- Half of a mobility robot's deck: the rider stands over it, and covers and electronics fasten to it.
- Datum: mid-machine; x outward, y forward.
- Joins steel tubes at y −224 to −186, y 26 to 64, and x 131 to 169 (y 64 to 166); and upright plates at x 45 to 50, 61.5 to 66.3 and 207 to 210, and along y −265 and −45.
- A column fills x below 61.5, y −48 to 120. The other half meets at x 0.
- M4 fixings: (105, −255), (168, −232), (182, −15), (182, 90), (105, 140), (30, 168), (36, −365), (36, −245), (34, −177).
- M3 board fixings: x 110 and 198, y −169 and −57. The board sheds heat here.
- 4.2 mm screws pass at (64, −370) and (64, −247); a 26 mm cable bush at (0, −158).
- 500 N at (145, 130).
- 300 a year, left and right alike in number.

The plate joins the frame's members and holds everything fixed to the deck. I cut it by laser from 2.3 mm S235. The 500 N acts directly over the tube at x 131 to 169, so the sheet mainly spreads the load and need not be thick.

It stays flat, with plain holes only. Turned over, the same blank makes the other side, so one drawing covers all 300.

Two edges are placed for their welds: beside the column the plate stops partway across the upright plate's top, and outside it runs 1 mm past the side plate. At the middle it stops 0.5 mm short, which leaves a 1 mm gap to its mate.

The M4 fixings are 5.4 mm holes for clinch nuts and the board's are 4.2 mm for clinch standoffs, since the sheet is too thin for a good thread. The laser cuts these to size, within +0.08 mm, and the nuts and standoffs are pressed in after welding. The holes are not reamed: a reamer follows the hole, so it would not bring back a place that welding has moved, and a wider hole would let the nuts turn. Half of the cable hole lies in each plate.

The model, in CadQuery:

```python
"""Foot plate."""

import cadquery as cq

T_SHIM = 0.61
T_WEB = 2.28
TUBE = 38.1
CLEAR = {3: 3.4, 4: 4.5, 5: 5.5, 6: 6.6, 8: 9}
CLINCH_D = 5.4  # hole for an M4 clinch nut
COVER_SCREWS = [(105, -255), (168, -232), (182, -15), (182, 90), (105, 140)]  # under the peel-off mats
NOSE_SCREWS = [(30, 168), (-30, 168)]
CLEAT_X = 64
CLEAT_Y = (-370, -247)
CROSS_Y = -205
COLUMN_IN = 58.6
SIDE_X = 207
COLUMN_OUT = COLUMN_IN + T_WEB
CHEEK_X = COLUMN_OUT + T_SHIM
CROSS_REAR = CROSS_Y - TUBE / 2
FOOT_PLATE = [(26, -385, 4), (72, -385, 8), (86, -325, 60), (150, -269, 30), (SIDE_X + 4, -269, 4), (SIDE_X + 4, 68, 10), (186, 122, 40), (124, 166, 60), (0.5, 186), (0.5, 126),
              (CHEEK_X + 3, 126, 3), (CHEEK_X + 3, -124, 3), (0.5, -124), (0.5, CROSS_REAR + 2), (26, CROSS_REAR + 2, 6)]
HARNESS_Y, HARNESS_D = -158, 26
DOCK_SCREWS = [(36, -365), (36, -245)]
RELAY_X = 34
RELAY_Y = -155
RELAY_TAB = 22
BOARD_AT = (154, -113)
BOARD_HOLES = (112, 88)


def plate(corners, thickness):
    """A plate through corners (u, v) or (u, v, radius), centred on XY."""
    body = cq.Workplane("XY").polyline([c[:2] for c in corners]).close().extrude(thickness / 2, both=True)
    for u, v, *radius in corners:
        if radius:
            body = body.edges(cq.selectors.NearestToPointSelector((u, v, 0))).fillet(radius[0])
    return body


def grid(width, length, x=0, y=0):
    return [(x + i * width / 2, y + j * length / 2) for i in (1, -1) for j in (1, -1)]


STANDOFFS = grid(*reversed(BOARD_HOLES), *BOARD_AT)
FOOT_PLATE_NUTS = [*COVER_SCREWS, NOSE_SCREWS[0], *DOCK_SCREWS, (RELAY_X, RELAY_Y - RELAY_TAB)]

result = (
    plate(FOOT_PLATE, T_WEB)
    .faces(">Z").workplane(origin=(0, 0, 0))
    .pushPoints([(0, HARNESS_Y)]).hole(HARNESS_D)
    .pushPoints(STANDOFFS).hole(4.2)
    .pushPoints([(CLEAT_X, y) for y in CLEAT_Y]).hole(CLEAR[4])
    .pushPoints(FOOT_PLATE_NUTS).hole(CLINCH_D)
)
```
